Carries a robot hand's thumb and swings it 90° about z. Thumb toward +x, palm toward -y, open position.

- Bracket: 3 mm stub shafts enter at z = -2.3 and 17.3. Upright at x = -8.7. Stop block, 5.6 wide, x < -5.4, z 15 to 17.8.
- Bevel wheel under z = -2.3, on two 1.5 mm pins, R3, at 180 ± 36°. Its pinion, R4.1, lies along -x at z = 0 and ends at x = -5.15.
- The thumb's line crosses the axis at z = 5 and rises 26.5°. Its 23 mm collar seats 29.5 mm along, on two M1.6 screws 19.6 apart, rolled 20° from upright. Two radial M1.6 screws hold its shell at 27.5.
- Thumb motor, 16 mm, its last 2 mm an 11 mm cap: from 32.5 back to 0 along, 1.5 behind the line, 0.5 over it. Leads leave the top of its tail and turn forward.
- A wire clip and a 1.6 mm lead sleeve also mount here.

Load: 15 N, 99 mm out, any direction. Dry; 200 a year.

The motor's tail reaches the swivel axis, so a through shaft is impossible. I make the post a C round the tail, open to the front for the leads, with a 2.98 mm press seat below and one above, reamed in line.

15 N at 99 mm bends the post with 1.5 N m, so the arm is a trough that wraps the motor from below and behind, with 0.2 mm of room round it, and ends in a 4 mm thick ring for the collar. One piece milled from 7075-T6 avoids a joint in this path.

The gears shape the foot: its R5 hub clears the pinion's end by 0.15 mm, and the wider R8 band starts at z = 4.6, over the pinion's 4.1. R8 also passes the upright with 0.7 mm to spare.

On top, two shoulders 3.0 mm from the axis meet the 2.8 mm half-width of the stop block. The 0.2 mm between them, at about 7 mm radius, puts each hard stop about 1.6° outside the range.

CAD program (CadQuery, mm):

```python
"""Swivel yoke."""

import math
import cadquery as cq

THUMB_CROSS, THUMB_RISE, THUMB_ROLL, THUMB_REACH = 5, 26.5, 20, 45
HUB_R = 5
HUB_W = 6
LEAD_WAY_D = 1.6
SHAFT_SEAT = 2.98
PIN_LEAD_IN = 0.15
APEX_X, THUMB_APEX = 0.7, 1.6  # the first sets the bevel wheel's face at z = -2.3; the second is the thumb motor's offset from the thumb's line
WHEEL_T = 2.9
WHEEL_FRONT = HUB_W / 2 - APEX_X
WHEEL_BACK = WHEEL_FRONT + WHEEL_T
STUD_D = 1.5
STUD_L = 8
STUD_R = 3
STUD_HALF = 36
MOTOR_D = 16
CAP_D = 11
GEARBOX_L, CAN_L, CAP_L = 19, 11.5, 2
MOTOR_L, MOTOR_FACE = GEARBOX_L + CAN_L + CAP_L, 12.5
MOTOR_ROOM = MOTOR_D + 0.4
SEAT_Z = -MOTOR_FACE
MILLED_R = 2  # inside corners
COLLAR_R, COLLAR_Z, RING_T, COLLAR_SCREW_Y = 11.5, (SEAT_Z - 3, SEAT_Z + 0.8), 4, 9.8
THUMB_LEAD_WAY = (9.3, -2.6)
DRUM_R, BAND_Z, YOKE_TOP = 8, (4.6, 9), (14.3, 17.3)  # the band runs round the thumb motor's tail with room, and does not clamp it
BAND_LUG, BAND_SLOT = (2.8, 10.8), (4.4, 1.5)  # the lug at the band's end (width, top) and its slot; both end above the pinion
YOKE_BACK, YOKE_RIGHT, YOKE_WEB, TAIL_ROOM = 11.3, 5, -1, 0.3
TROUGH_FRONT, TROUGH_RIM, TROUGH_ROUND = -4.6, 5.5, (6, 10.2)  # y; height over the thumb's line; where along it the lower and upper half turn round
TOP_BOSS_R = 4.3
TOP_HALF = 2.8
STOP_FACE = TOP_HALF + 0.2
STOP_R = 7
LOOP_Z = 12.1  # the loop lies level, over the band's lug and under the swivel's stops
CLIP_PEGS = {"yoke": (-3.8, STOP_FACE, 90), "bracket": (SEAT_Z, -0.3, 0)}
PEG_SEAT = 1.6
PEG_DEPTH = 2.5
NOTCH_R = 1.6
THUMB_SCREW_TURN, THUMB_SCREW_SEAT = 23, 12.8  # toward the back; from the thumb's line
THUMB_SCREW_Z = COLLAR_Z[0] - RING_T / 2


def polar(radius, angle):
    return radius * math.cos(math.radians(angle)), radius * math.sin(math.radians(angle))


def along_x(x, y, z, way=1):
    return cq.Location((x, y, z), (0, 90 * way, 0))


def on_loop(x, y, heading):
    """A place in the plane of the service loop, whose z points along the heading."""
    return cq.Location((x, y, LOOP_Z), (0, 0, heading)) * cq.Location((0, 0, 0), (0, 90, 0))


def across(y):
    """The sketch plane (x, z) at y; its normal points to -y."""
    return cq.Workplane("XZ", origin=(0, y, 0))


def rod(place, radius, length):
    """A cylinder from the place along its z; a negative length runs backward."""
    return cq.Workplane(cq.Plane(place)).circle(radius).extrude(length)


THUMB_LINE = cq.Location((0, 0, THUMB_CROSS), (0, 90 - THUMB_RISE, 0))  # in the swivel's frame; z runs along the thumb
THUMB_PLACE = THUMB_LINE * cq.Location((0, 0, THUMB_REACH), (0, 0, THUMB_ROLL - 90))


def thumb_screws():
    return [
        cq.Location((0, 0, 0), (0, 0, way * THUMB_SCREW_TURN)) * along_x(way * THUMB_SCREW_SEAT, 0, THUMB_SCREW_Z, way)
        for way in (1, -1)
    ]


def lead_in(place, diameter, size):
    """The chamfer at a bore's mouth; place points out of the bore."""
    return cq.Solid.makeCone(diameter / 2, diameter / 2 + size, size).moved(place * cq.Location((0, 0, -size)))


RING_FROM = THUMB_REACH + COLLAR_Z[0] - RING_T  # along the thumb from the swivel
THUMB_MOTOR = THUMB_PLACE * cq.Location((-THUMB_APEX, 0, SEAT_Z))  # its face, in the swivel's frame
SWIVEL_STUD_WAY, RING_THREAD = 180, 4.6


def swivel_studs():
    return [polar(STUD_R, SWIVEL_STUD_WAY + way * STUD_HALF) for way in (1, -1)]


def drum():
    """The yoke from above: round, and drawn out to its back."""
    tangent = math.degrees(math.atan2(YOKE_BACK, YOKE_WEB) + math.acos(DRUM_R / math.hypot(YOKE_BACK, YOKE_WEB)))
    return (
        cq.Workplane("XY", origin=(0, 0, BAND_Z[0]))
        .moveTo(DRUM_R, 0)
        .lineTo(DRUM_R, YOKE_BACK)
        .lineTo(YOKE_WEB, YOKE_BACK)
        .lineTo(*polar(DRUM_R, tangent))
        .threePointArc(polar(DRUM_R, (tangent + 360) / 2), (DRUM_R, 0))
        .close()
        .extrude(YOKE_TOP[1] - BAND_Z[0])
    )


def beside_thumb(along, over):
    """(x, z) in the swivel's frame of a point so far along the thumb's line, and so far over it."""
    x, _, z = (THUMB_LINE * cq.Location((-over, 0, along))).toTuple()[0]
    return x, z


def rim_at(x):
    """(x, z) of a point on the trough's rim."""
    return x, THUMB_CROSS + (TROUGH_RIM + x * math.sin(math.radians(THUMB_RISE))) / math.cos(math.radians(THUMB_RISE))


def trough():
    """From the post to the ring: square at its root, and round from where the thumb's shell covers it."""
    keel = beside_thumb(RING_FROM, -COLLAR_R - 1)
    slope, floor = math.tan(math.radians(THUMB_RISE)), -WHEEL_FRONT
    arm = (
        across(YOKE_BACK)
        .polyline([
            (0, floor),
            (keel[0] - (keel[1] - floor) / slope, floor),
            keel,
            beside_thumb(RING_FROM, TROUGH_RIM),
            rim_at(0),
        ])
        .close()
        .extrude(YOKE_BACK - TROUGH_FRONT)
    )
    lower, upper = [
        cq.Workplane(cq.Plane(THUMB_LINE * cq.Location((way * COLLAR_R, 0, start))))
        .box(2 * COLLAR_R, 4 * COLLAR_R, RING_FROM, centered=(True, True, False))
        for start, way in zip(TROUGH_ROUND, (1, -1))
    ]
    corners = lower.union(upper).cut(rod(THUMB_LINE, COLLAR_R, 2 * RING_FROM))
    return arm.cut(corners)


def make_swivel_yoke():
    """A C round the tail of the thumb's motor, with a seat for a stub shaft above and below, and a trough to the ring that carries the thumb."""
    lug_w, lug_top = BAND_LUG
    yoke = (
        cq.Workplane("XY", origin=(0, 0, -WHEEL_FRONT))
        .moveTo(HUB_R, 0)
        .lineTo(YOKE_RIGHT, YOKE_BACK)
        .lineTo(YOKE_WEB, YOKE_BACK)
        .lineTo(YOKE_WEB, math.sqrt(HUB_R**2 - YOKE_WEB**2))
        .threePointArc((0, -HUB_R), (HUB_R, 0))
        .close()
        .extrude(BAND_Z[0] + WHEEL_FRONT)
    )
    yoke = yoke.union(drum())
    yoke = yoke.union(
        cq.Workplane("XY", origin=(0, -DRUM_R, BAND_Z[0])).box(lug_w, DRUM_R, lug_top - BAND_Z[0], centered=False)
    )

    mouth = (  # open to the front, for the motor's leads
        across(STOP_FACE)
        .moveTo(-2 * DRUM_R, BAND_Z[1])
        .lineTo(-NOTCH_R, BAND_Z[1])
        .tangentArcPoint((0, BAND_Z[1] + NOTCH_R), relative=False)
        .lineTo(0, lug_top)
        .lineTo(lug_w, lug_top)
        .lineTo(lug_w, BAND_Z[0])
        .lineTo(2 * DRUM_R, BAND_Z[0])
        .lineTo(2 * DRUM_R, YOKE_TOP[0])
        .lineTo(-2 * DRUM_R, YOKE_TOP[0])
        .close()
        .extrude(2 * DRUM_R)
    )
    yoke = yoke.cut(mouth)
    yoke = yoke.cut(
        across(-HUB_R).center(lug_w / 2, (BAND_Z[0] + lug_top) / 2).slot2D(*BAND_SLOT, 90).extrude(DRUM_R)
    )

    # the top keeps a boss and the two shoulders that stop the swivel
    top = cq.Workplane("XY", origin=(0, 0, YOKE_TOP[0]))
    shoulders = (
        top.polyline([
            (-STOP_R, STOP_FACE),
            (STOP_FACE, STOP_FACE),
            (STOP_FACE, -STOP_R),
            (2 * DRUM_R, -STOP_R),
            (2 * DRUM_R, 2 * DRUM_R),
            (-STOP_R, 2 * DRUM_R),
        ])
        .close()
        .extrude(DRUM_R)
    )
    relief = (
        top.rect(3 * DRUM_R, 3 * DRUM_R)
        .circle(TOP_BOSS_R)
        .extrude(DRUM_R)
        .cut(shoulders)
        .edges("|Z")
        .filter(lambda e: math.hypot(e.Center().x, e.Center().y) < TOP_BOSS_R + 0.01)
        .fillet(NOTCH_R)
    )
    yoke = yoke.cut(relief)
    yoke = yoke.cut(cq.Workplane("XY", origin=(YOKE_RIGHT, 0, 0)).box(DRUM_R, 40, 40, centered=(False, True, True)))

    yoke = yoke.union(trough())
    ring = cq.Workplane(cq.Plane(THUMB_PLACE * cq.Location((0, 0, COLLAR_Z[0]))))
    yoke = (
        yoke.union(ring.circle(COLLAR_R).extrude(-RING_T))
        .cut(ring.pushPoints([(0, COLLAR_SCREW_Y), (0, -COLLAR_SCREW_Y)]).circle(0.8).extrude(-RING_THREAD))  # M1.6
        .cut(ring.pushPoints([THUMB_LEAD_WAY]).circle(LEAD_WAY_D / 2).extrude(-RING_T))
        .cut(across(YOKE_BACK).rect(4 * THUMB_REACH, 4 * THUMB_REACH).extrude(-COLLAR_R))
    )
    for seat in thumb_screws():
        yoke = yoke.cut(rod(THUMB_PLACE * seat, 0.8, -COLLAR_R))  # M1.6
    yoke = yoke.cut(rod(THUMB_MOTOR, MOTOR_ROOM / 2, -(MOTOR_L - CAP_L + TAIL_ROOM)))
    yoke = yoke.cut(rod(THUMB_MOTOR, CAP_D / 2 + TAIL_ROOM, -(MOTOR_L + TAIL_ROOM)))

    ends = beside_thumb(RING_FROM, TROUGH_RIM), rim_at(YOKE_RIGHT)
    yoke = (
        yoke.edges("|Y")
        .filter(lambda e: any(math.hypot(e.Center().x - x, e.Center().z - z) < 0.01 for x, z in ends))
        .fillet(MILLED_R)
    )

    yoke = yoke.cut(
        cq.Workplane("XY").circle(SHAFT_SEAT / 2).extrude(1.5 * YOKE_TOP[1], both=True)
    )  # both seats, reamed in line
    for face in (cq.Location((0, 0, YOKE_TOP[1])), cq.Location((0, 0, -WHEEL_FRONT), (180, 0, 0))):
        yoke = yoke.cut(cq.Workplane(obj=lead_in(face, SHAFT_SEAT, PIN_LEAD_IN)))
    yoke = yoke.cut(
        cq.Workplane("XY", origin=(0, 0, -WHEEL_BACK))
        .pushPoints(swivel_studs())
        .circle(STUD_D / 2)
        .extrude(STUD_L + 0.5)
    )
    return yoke.cut(rod(on_loop(*CLIP_PEGS["yoke"]), PEG_SEAT / 2, PEG_DEPTH))


result = make_swivel_yoke()
```
